Each of the three linear axes of an IC handling robot has slotted light barriers along its side for home and for both ends of travel, and the carriage needs a small vane that interrupts their beams. From the carriage's side face and the line of its two M2.5 threads, 7 mm apart along the travel, the barriers' slots are 4 mm wide with their middle 4 mm out, open upward at 6.5 mm below the line and end at 13 mm below it; the side face itself reaches from 5.6 mm below to 4 mm above. A limit's beam must stay broken while the carriage overruns by up to 10 mm to reach its bumpers, the home barrier is 22 mm from the nearest limit, speeds reach 500 mm/s, and 180 are made a year.

The vane must run in the middle of a 4 mm slot without adjustment. A block with a thick foot and a thin blade gives that offset in one piece: the foot is 4.5 mm thick, and the blade is its outer 1 mm. The blade then lies 3.5 to 4.5 mm from the carriage, with 1.5 mm free on each side.

The blade reaches 11 mm below the screws. It dips 4.5 mm into the slot and stays 2 mm off its bottom. The foot is 7 mm high, which fits the carriage's side face and passes 3 mm above the barriers.

Along the travel the flag is 14 mm wide. Its edge breaks the beam at the end of the stroke, and after 10 mm of overrun 4 mm still covers it. It is also narrower than the 22 mm between home and limit, so it never covers both.

It is milled from 6061-T6 flat bar, tumbled and anodised, with two 2.9 mm holes for M2.5 screws.

The model, in CadQuery:

```python
"""Sensor flag. z stands off the carriage's side, x points up, away from the barriers."""

import cadquery as cq

CLEAR = {2.5: 2.9, 3: 3.4, 4: 4.5, 5: 5.5, 6: 6.6, 8: 9}
FLAG_BOLTS = (-3.5, 3.5)
foot, reach, wide, blade = 7, 11, 14, (3.5, 4.5)

flag = (
    cq.Workplane("XZ")
    .polyline([
        (-foot / 2, 0),
        (foot / 2, 0),
        (foot / 2, blade[1]),
        (-reach, blade[1]),
        (-reach, blade[0]),
        (-foot / 2, blade[0]),
    ])
    .close()
    .extrude(wide / 2, both=True)
    .faces(">Z")
    .workplane(origin=(0, 0, 0))
    .pushPoints([(0, v) for v in FLAG_BOLTS])
    .hole(CLEAR[2.5])
)

result = flag
```
